The right wall of a fan-cooled electronics case, taken off for service.
- Datum: middle of the case's front face at bench level; x right, y back, z up.
- It lies on chassis flanges and a rail at x 96.8. M3 screws (y,z): (10,43) (26,97.5) (148,97.5) (270,97.5) (392,97.5) (392,27).
- Case length 403. The cover's skirt ends at z 104.5.
- The floor's underside is at z 14 and its edge at x 94.4; close that gap. An M3 thread in the floor at (x,y) (87,344) ties floor to wall beside a rear foot, which carries 15 N and reaches x 79.
- A resistor strip stands behind, y 28 to 124, up to z 38, with M3 threads at (33,27.5) and (119,27.5). Two screw heads, 7 across and 2.9 high, stand out from it at (43,27.5) and (109,27.5).
- Admit room air through at least 2,800 mm², ahead of y 180; no finger may enter.
- The case holds 230 V mains parts and its chassis is earthed; this wall must be earthed through its screws.
- 1,500 a year.

A flat panel with one fold does this job: 1.2 mm DC01 steel, cut, bent and powder-coated. It stops at z 104.2, leaving 0.3 mm to the cover's skirt.

The fold makes a 9 mm lip under the floor. It overlaps the floor's edge by 5.4 mm and closes the gap. At the rear foot a 60 mm long tab widens the lip to 17 mm for the tie screw, and still ends 2 mm short of the foot.

Air enters through slots of 20 x 3.2 mm, too narrow for a finger. Three rows of 22 would fit, but 15 of the lowest row are left out at the resistor strip. The other 51 give 51 x 61.8 = 3,150 mm².

The strip's two screw heads would hold a plain panel off its seat. A window of 75 x 10 mm lets them through. The M3 holes are 4 mm, to absorb bending errors.

Coated all over, the panel would not be surely earthed: its screws would bear on paint, and a loose mains wire could make it live. So a spot 10 mm across is masked before coating, on the outside round the hole at (392,27), and the screw's 7 mm washer beds on bare steel. In the 4 mm hole the washer can sit 0.5 mm off centre, which takes 8 mm; the rest allows for placing the mask. A smear of petroleum jelly at assembly keeps the bare steel from rusting. The chassis's designer is asked to keep the M3 thread there free of paint too, with a plug during coating.

The model, in build123d:

```python
"""Right side."""

from build123d import *

T, R = 1.2, 1.2  # sheet, inside bend radius
HALF = 98
LENGTH = 403
FLOOR = 14
SIDE_TOP = 104.2
LIP = 9
LOOSE3 = 4
SCREW_Y = [26 + 122 * i for i in range(4)]
SIDE_Z = 97.5
RAIL_SCREWS = [(y, SIDE_Z) for y in SCREW_Y[1:3]]
FLANGE_SCREWS = [(10, 43), (SCREW_Y[0], SIDE_Z), (SCREW_Y[3], SIDE_Z), (SCREW_Y[3], 27)]  # the last earths the panel: mask 10 across outside
SLOT_L, SLOT_W, SLOT_PITCH, SLOT_ROW = 20, 3.2, 7, 22
SIDE_VENTS = [(23.5 + SLOT_PITCH * i, 29 + SLOT_ROW * j) for j in range(3) for i in range(22)]
STRIP_Y, STRIP_Z, STRIP_WINDOW = 76, 27.5, (75, 10)
STRIP_TOP = 38
STRIP_SCREWS, COAST_SCREWS = ([(STRIP_Y + s * d, STRIP_Z) for s in (-1, 1)] for d in (43, 33))
RIGHT_VENTS = [(y, z) for y, z in SIDE_VENTS if z > STRIP_TOP or not 25 < y < 132]
FOOT_Y = (18, 344)
TIE_X, TIE_Y, TIE_L, TIE_REACH = 87, FOOT_Y[1], 60, 17  # a tab of each side holds the floor down by the rear foot
UP, DOWN, CUT = (Align.CENTER, Align.CENTER, Align.MIN), (Align.CENTER, Align.CENTER, Align.MAX), Mode.SUBTRACT


def side(s, y, z, x=HALF):
    return Pos(s * x, y, z) * Rot(0, 0, 90 * s) * Rot(90, 0, 0)


def under(x, y, z=FLOOR):
    return Pos(x, y, z) * Rot(180, 0, 0)


def folded(*corners, t=T, r=R):
    """Section of a bent sheet, from the corners of its middle line."""
    with BuildSketch() as section:
        with BuildLine():
            FilletPolyline(*corners, radius=r + t / 2)
        trace(line_width=t)
    return section.sketch


def holes(places, d, depth=T):
    with Locations(*places):
        Cylinder(d / 2, 2 * depth, mode=CUT)


def window(place, w, h):
    with Locations(place):
        Box(w, h, T, align=DOWN, mode=CUT)


def block(at, *size, **how):
    with Locations(*at):
        Box(*size, **{"align": UP, **how})


def side_panel(s, vents):
    with BuildPart() as panel:
        x, z = s * (HALF - T / 2), FLOOR - T / 2
        with BuildSketch(Plane.XZ):
            add(folded((x, SIDE_TOP), (x, z), (s * (HALF - LIP), z)))
        extrude(amount=LENGTH, dir=(0, 1, 0))
        block([(s * (HALF - (LIP + TIE_REACH) / 2), TIE_Y, FLOOR - T)], TIE_REACH - LIP, TIE_L, T)
        with BuildSketch(Plane.YZ.offset(x)):
            with Locations(*vents):
                SlotOverall(SLOT_L, SLOT_W, rotation=90)
        extrude(amount=T, both=True, mode=CUT)
        holes([side(s, *p) for p in FLANGE_SCREWS + RAIL_SCREWS] + [under(s * TIE_X, TIE_Y)], LOOSE3)
    return panel.part


with BuildPart() as panel:
    add(side_panel(1, RIGHT_VENTS))
    window(side(1, STRIP_Y, STRIP_Z), *STRIP_WINDOW)
    holes([side(1, *p) for p in STRIP_SCREWS], LOOSE3)

result = panel.part
```
